The pulley shaft of a belt drive turns in 6203 ball bearings, 17 × 40 × 12 mm, with inner rings 24.4 mm across, and this cap holds one of them in the side of the pulley housing. Measured from the shaft's axis and the housing's side face, the housing has a 60 mm bore and M5 threads at (±25, ±25); the pulley's flange begins 13.5 mm inside the face, and a shaft coupling 52 mm across may begin 10 mm outside it. The bearing brings up to about 900 N sideways, its inner ring is pressed on the shaft, and 800 caps are needed a year for clean indoor machines.

The cap has to carry the bearing on the housing's axis, so its outer spigot and its inner seat must be concentric. I mill both in one set-up from 6061-T6 and then face the back.

The spigot is 59.97 mm across, a sliding fit in the 60 mm bore, and 12 mm long. It ends 1.5 mm short of the pulley's flange. Inside it the 40 mm seat takes the bearing's full width. The outer ring slides in it, as only the turning inner ring needs a press fit.

The plate behind is 62 mm square and 8 mm thick, 2 mm short of the coupling. Its 26 mm hole stops the outer ring but clears the inner one. Four M5 screws pass through at (±25, ±25); their heads stand outside the coupling's circle, so they need no counterbores.

CAD program (CadQuery, mm):

```python
"""Bearing cap."""

import cadquery as cq

CLEAR = {3: 3.4, 4: 4.5, 5: 5.5, 6: 6.6, 8: 9}
LEAD_IN = 0.5  # chamfer of seats, spigots and shaft ends
SLIP = 0.03  # taken off a shaft or spigot that slides into its bore
HOUSING_BORE = 60
BEARING_CAP, BEARING_CAP_T, BEARING_CAP_R, BEARING_CAP_HOLE, CAP_SCREWS = 62, 8, 5, 26, 25
BEARINGS = {"6203": (17, 40, 12, 24.4)}  # bore, outside, width, inner ring

MAIN_SEAT, SPIGOT_L = BEARINGS["6203"][1:3]  # the seats are H7: only the turning inner rings are pressed
SPIGOT_D = HOUSING_BORE - SLIP

spigot = (
    cq.Workplane("XY")
    .circle(SPIGOT_D / 2)
    .circle(MAIN_SEAT / 2)
    .extrude(-SPIGOT_L)
    .faces("<Z")
    .edges()
    .chamfer(LEAD_IN)
)

cap = (
    cq.Workplane("XY")
    .box(BEARING_CAP, BEARING_CAP, BEARING_CAP_T, centered=(True, True, False))
    .edges("|Z")
    .fillet(BEARING_CAP_R)
    .faces(">Z")
    .workplane(origin=(0, 0, BEARING_CAP_T))
    .hole(BEARING_CAP_HOLE)
    .faces(">Z")
    .workplane(origin=(0, 0, BEARING_CAP_T))
    .rarray(2 * CAP_SCREWS, 2 * CAP_SCREWS, 2, 2)
    .hole(CLEAR[5])
    .union(spigot)
)

result = cap
```
